On a drone's folding-arm hinge, this part bridges the two cheeks over the arm, anchors the latch that pulls the arm home with 350 N, and holds a spring plunger that locks the raised arm. From the fold pin's axis, x outward and z up, the cheeks span y = ±18 to ±23 up to z = 31, with M2.5 threads at x = 3 and 24 and 2.5 mm dowels at x = 13.5, all at y = ±20.5; the latch link, 8 mm wide, turns on a 3 mm pin at (12, 39.5) and rests its heel 5.5 mm below it; the M6 plunger, with 5 mm of thread and 5 mm of pin, stands at (22.5, 13 in y). The arm's top comes to z = 30.5, and its 8 mm wide horn rises through the middle from x = 21.5 outward, while the frame plate ends at x = -5.2 and the canopy's rim passes at z = 35.4 as far as x = -1; 600 a year.

The latch pulls outward, above the cheeks, so the roof must not creep on its screws. Two dowels take the 350 N at 36 MPa each, and four M2.5 screws hold the plate down against the tipping.

I mill it from 6061-T6 bar. The plate is 3 mm thick, which puts its top at z = 34: under the canopy's rim, and just where the link's heel lands. Two lugs rise from it with 8.4 mm between them for the link, and the 3 mm pin is pressed through both.

A notch 10 mm wide, open at the front, lets the arm's horn through with 1 mm each side. The plunger needs more thread than the plate has, so a 9 mm boss adds 2 mm; its pin then reaches 4.5 mm into the arm. Three windows lighten the plate, and the one beside the plunger is shorter to leave metal round the boss. The two outer ones lie between the lugs and the dowels, so the pull goes round their ends, through strips 5 mm wide or more. If one such strip, 6.5 mm long, took a dowel's whole 175 N, it would bend at 91 MPa, and the tipping adds under 50; 6061-T6 yields at about 240.

The part in build123d (millimetres):

```python
"""Hinge roof."""

import math
from collections import namedtuple
from functools import cache
from build123d import *

PIVOT_Z = 692
PLATE_T, FRAME_H = 3, 34
DECK_Z = PIVOT_Z - 3  # top of the lower plate
ROOF_Z = DECK_Z + FRAME_H  # underside of the upper plate
TOP_Z = ROOF_Z + PLATE_T
CHEEK_OUT = 23
CHEEK_END = 28
ROOF_BACK = -5
ROOF_SCREWS = [(x, s * 20.5) for x in (3, 24) for s in (-1, 1)]
ROOF_DOWELS = [(13.5, s * 20.5) for s in (-1, 1)]
ROOF_DOWEL_D = 2.5
LINK_PIN = (12, 39.5)
LATCH_PIN_D = 3
LINK_W = 8
FORK = LINK_W + 0.4
SAFETY_AT, SAFETY_BOSS_D, SAFETY_THREAD = (22.5, 13), 9, 6
DOWEL_PRESS = 0.01  # light, for the thin lugs: a 3 mm m6 pin adds 0.002 to 0.008, and is set with retaining compound
PLUNGER_THREAD = 5
PITCH = {2.5: 0.45, 3: 0.5, 4: 0.7, 5: 0.8, 6: 1, 8: 0.75}  # the plunger here is M6; M8 is a fine thread, not used in this part
CLEAR = {2.5: 2.9, 3: 3.4, 4: 4.5, 5: 5.5, 6: 6.6}
UP = (0, 0, 1)
DOWN = (0, 0, -1)
PY = (0, 1, 0)
NY = (0, -1, 0)
BASE = (Align.CENTER, Align.CENTER, Align.MIN)
SIDES = (-1, 1)
Drilling = namedtuple("Drilling", "at along d depth kind through lead", defaults=("drill", True, 0))


def outline(points, plane=Plane.XY):
    """A face through corners (u, v) or (u, v, radius)."""
    corners = [Vector(p[0], p[1]) for p in points]
    ends = []
    for k, (p, c) in enumerate(zip(points, corners)):
        a, b = (corners[k - 1] - c).normalized(), (corners[(k + 1) % len(corners)] - c).normalized()
        r, half = p[2] if len(p) > 2 else 0, math.acos(a.dot(b)) / 2
        ends.append((c + a * (r / math.tan(half)), c + (a + b).normalized() * (r / math.sin(half) - r), c + b * (r / math.tan(half))) if r else (c, c, c))
    edges = []
    for (start, middle, end), following in zip(ends, ends[1:] + ends[:1]):
        if (end - start).length > 1e-6:
            edges.append(Edge.make_three_point_arc(start, middle, end))
        if (following[0] - end).length > 1e-6:
            edges.append(Edge.make_line(end, following[0]))
    return plane * Face(Wire(edges))


def both_sides(half):
    """The corners of an outline that is symmetric about its first axis."""
    return half + [(p[0], -p[1], *p[2:]) for p in reversed(half) if p[1]]


def side_view(points, y0, y1, mode=Mode.ADD):
    """Extrudes an outline in x and z from y0 to y1."""
    extrude(outline(points, Plane.XZ.offset(-y0)), y1 - y0, dir=PY, mode=mode)


def plan_view(points, z0, z1, mode=Mode.ADD):
    """Extrudes an outline in x and y from z0 to z1."""
    extrude(outline(points, Plane.XY.offset(z0)), z1 - z0, dir=UP, mode=mode)


def rod(at, along, d, length, mode=Mode.ADD):
    with Locations(Plane(at, z_dir=along)):
        Cylinder(d / 2, length, align=BASE, mode=mode)


def core_depth(hole):
    """How deep the drill goes under a blind thread."""
    return hole.depth + 2.5 * PITCH[hole.d]


def drill(holes):
    """Cuts the holes from the part that is being built."""
    tools = []
    for h in holes:
        r = h.d / 2
        wall = [(r + h.lead, 0), (r, h.lead)] if h.lead else [(r, 0)]
        core = [(r - PITCH[h.d] / 2, z) for z in (h.depth, core_depth(h))] if h.kind == "tap" and not h.through else []
        shape = [(0, 0), *wall, (r, h.depth), *core, (0, core[-1][1] if core else h.depth)]
        tools.append(Plane(h.at, z_dir=h.along).location * Solid.revolve(outline(shape, Plane.XZ), 360, Axis.Z))
    add(tools, mode=Mode.SUBTRACT)


def clearance(at, along, m, depth):
    return Drilling(at, along, CLEAR[m], depth)


def thread(at, along, m, depth, through=False):
    return Drilling(at, along, m, depth, "tap", through)


BRACKET_Z = (DECK_Z - PIVOT_Z, ROOF_Z - PIVOT_Z)
LUG_OUT, LUG_R, ROOF_TOP, SAFETY_SEAT = 8, 4, TOP_Z - PIVOT_Z, BRACKET_Z[1] + PLUNGER_THREAD
ROOF_HOLES = ([clearance((x, y, ROOF_TOP), DOWN, 2.5, PLATE_T) for x, y in ROOF_SCREWS] + [Drilling((x, y, BRACKET_Z[1]), UP, ROOF_DOWEL_D + 0.03, PLATE_T, "ream", True, 0.3) for x, y in ROOF_DOWELS]
              + [thread((*SAFETY_AT, SAFETY_SEAT), DOWN, SAFETY_THREAD, PLUNGER_THREAD, True), Drilling((LINK_PIN[0], LUG_OUT, LINK_PIN[1]), NY, LATCH_PIN_D - DOWEL_PRESS, 2 * LUG_OUT, "ream", True, 0.3)])


@cache
def make_hinge_roof():
    """Two dowels take the latch's pull into the cheeks; the boss carries the safety pin."""
    x, z = LINK_PIN
    with BuildPart() as roof:
        plan_view(both_sides([(ROOF_BACK, CHEEK_OUT), (CHEEK_END, CHEEK_OUT, 1), (CHEEK_END, 5, 1), (20, 5, 2.7)]), BRACKET_Z[1], ROOF_TOP)
        for s, end in zip(SIDES, (22, 15)):
            plan_view([(0, s * 10, 2), (end, s * 11.5, 1.7), (end, s * 15.5, 1.7), (0, s * 16.5, 2)], BRACKET_Z[1], ROOF_TOP, Mode.SUBTRACT)
            side_view([(x - LUG_R, ROOF_TOP), (x + LUG_R, ROOF_TOP), (x + LUG_R, z + LUG_R, LUG_R), (x - LUG_R, z + LUG_R, LUG_R)], *sorted((s * FORK / 2, s * LUG_OUT)))
        plan_view([(-1.5, -9, 1.7), (6, 0, 3), (-1.5, 9, 1.7)], BRACKET_Z[1], ROOF_TOP, Mode.SUBTRACT)
        rod((*SAFETY_AT, ROOF_TOP), UP, SAFETY_BOSS_D, SAFETY_SEAT - ROOF_TOP)
        drill(ROOF_HOLES)
    return roof.part


result = make_hinge_roof()
```
